Four screws hold a drone's landing pad at its corners. Each needs a cover against rain and dirt that a technician can peel off and put back.

- Measured from the point where the pad's side and end faces would meet, the screw's centre lies 29 mm in from the side face and 16 mm in from the end face. Two of the corners are mirror images of the other two.
- The corner itself is bevelled, 12 mm along the end and 9 mm along the side.
- The screw's well is 10 mm wide at the top, its head well below.
- The pad gets a flat recess that follows the cap's straight edges with 0.3 mm of play; the recess's corners are sharp. Toward the bevel, the pad's face stands only 2.4 mm above that recess.
- Nothing may stand proud of the pad.
- Full sun, −20 to 40 °C; 40,000 a year; one piece for all corners.

EPDM sheet weathers well and bends when it is peeled, and a flat shape needs only a steel-rule die. At 2 mm thick the cap stays below the pad's face even beside the bevel, where there is 2.4 mm.

The outline is an L with two equal legs, 31 mm long and 15 mm wide. One leg covers the screw at two of the corners. At the mirrored ones the cap is turned by 90° and the other leg does, so a single piece serves all four.

The corners are rounded to 2 mm, except the L's inner corner. There 2 mm would run 0.4 mm into the pad's sharp corner, so that one rounding is 0.5 mm, which leaves 0.2 mm of play.

Its outer corner is cut off by 7 mm. Left square, it would come within 3.4 mm of the pad's bevelled face and leave hardly any wall beside the recess. The leg that covers no screw gives the adhesive more area.

The model, in FreeCAD:

```python
"""Corner cap.

The origin is the cap's outer corner before the cut, on its underside. On the pad it lies 7 mm in from the side face
and 8 mm in from the end face. Where the cap is not turned by 90 degrees, its legs run from there along the end (x) and the side (y).
"""

import FreeCAD as App
import Part
from FreeCAD import Vector


CORNER_CAP = [(0, -7), (-7, 0), (-31, 0), (-31, -15), (-15, -15), (-15, -31), (0, -31)]
CAP_T = 2


def upright_edges(shape):
    """The edges along z, the one at the inner corner first."""
    inner = Vector(*CORNER_CAP[4], CAP_T / 2)
    edges = [e for e in shape.Edges if abs(e.CenterOfMass.z - CAP_T / 2) < 0.01]
    return sorted(edges, key=lambda e: e.CenterOfMass.distanceToPoint(inner))


def make_corner_cap():
    points = [Vector(x, y, 0) for x, y in CORNER_CAP]
    cap = Part.Face(Part.makePolygon(points + points[:1])).extrude(Vector(0, 0, CAP_T))
    cap = cap.makeFillet(2, upright_edges(cap)[1:])
    cap = cap.makeFillet(0.5, upright_edges(cap)[:1])  # clears the pad's sharp corner
    return cap


result = make_corner_cap()
Part.show(result)
```
